The hose of our pool cleaner joins through a swivel. You have its fixed half. Heights count from the shoulder of the ASA spigot that it is bonded to for good.

The spigot is 30 in diameter at its shoulder, draws in evenly to 29.8 at its end, and is 10 high, with a 23.5 bore. The turning half reaches down inside as a tail of 22 diameter. Round it lies a split sealing ring, 22 × 25 × 4, from 10.3 to 14.3; water at 1.03 bar presses it upward, and it needs a flat face there. Twenty-four 5 mm balls run on a radius of 20, centred at 17. A turning ring of 17.6 inner radius, from 11.9 up, pushes them upward. The turning sleeve has an inner radius of 22.6, and its underside is at 22.1.

Water lifts with 40 N; add 100 N when someone pulls the machine out by its hose. Surplus adhesive must not reach the seal. 20,000 a year.

All lift comes through the balls from below, so the stem needs a flange above them. It reaches to radius 22.3, 0.3 mm inside the sleeve, and is 2.55 mm thick. With 140 N acting 2.6 mm outside the 17.4 mm neck, its root sees about 3 MPa. A groove 0.4 mm deep guides the balls.

I use ASA because the spigot is ASA and solvent cement then joins the two. The socket fits closely over the spigot's full 10 mm. Above the spigot's end, 1.6 mm stays free as a trap for squeezed-out cement.

Over the trap, a ledge at 14.3 gives the sealing ring its flat face; the ring's room is 0.35 mm larger in radius, so it floats. The ledge leaves 0.35 mm round the tail. Above it the stem is hollow again, which keeps the wall there near 2.4 mm, and two cores meet in the narrow bore. Beside the ring's room, from 11.6 to 14.3, the wall as drawn is 4.5 mm thick; it would cool slowly and could sink. Before the mould is made, a groove must be added that runs 2.5 mm up from the trap, between radii 14 and 14.9; it leaves 1.1 mm of wall inside it and 2.4 mm outside and above.

The model, in FreeCAD:

```python
"""Swivel stem. Cemented on the ASA spigot; its flange bears on the balls against 40 N of water.
z counts from the floor under the cleaner; the spigot's shoulder lies at z = 127.5."""

import FreeCAD as App
import Part
from FreeCAD import Vector

AXLE_Z = 97.5
FEED_D = 30
FEED_END = 40
FEED_SEAT = 30
RACE_Z = 144.5
RACE_R = 20
RACE_BALL = 5
RACE_ROOF = RACE_Z + 2.15
STEM_FOOT, STEM_TOP, STEM_R, CEMENT_TRAP = AXLE_Z + FEED_SEAT, 149.2, 17.4, 1.6
TAIL_R = 11
SEAL_FOOT = 137.8
SEAL_R = 12.5
SEAL_H = 4
SLEEVE_BORE = 22.6


def section(*points):
    """A face in the XZ plane: a half section to revolve, or a side view to extrude."""
    corners = [Vector(x, 0, z) for x, z in points]
    return Part.Face(Part.makePolygon(corners + corners[:1]))


def race():
    return Part.makeTorus(RACE_R, RACE_BALL / 2 + 0.05, Vector(0, 0, RACE_Z))


r, shoulder, ledge = FEED_D / 2, AXLE_Z + FEED_END + CEMENT_TRAP, SEAL_FOOT + SEAL_H
stem = section((r + 0.5, STEM_FOOT), (STEM_R - 0.2, STEM_FOOT), (STEM_R, RACE_ROOF), (SLEEVE_BORE - 0.3, RACE_ROOF),
               (SLEEVE_BORE - 0.35, STEM_TOP), (r + 0.1, STEM_TOP), (r, ledge + 2.2), (TAIL_R + 0.9, ledge + 2), (TAIL_R + 0.4, ledge + 1.4),
               (TAIL_R + 0.35, ledge), (SEAL_R + 0.35, ledge), (SEAL_R + 0.4, shoulder), (r - 0.09, shoulder), (r + 0.03, STEM_FOOT + 0.4))
stem = stem.revolve(Vector(0, 0, 0), Vector(0, 0, 1), 360)
stem = stem.cut(race())

result = stem
Part.show(result)
```
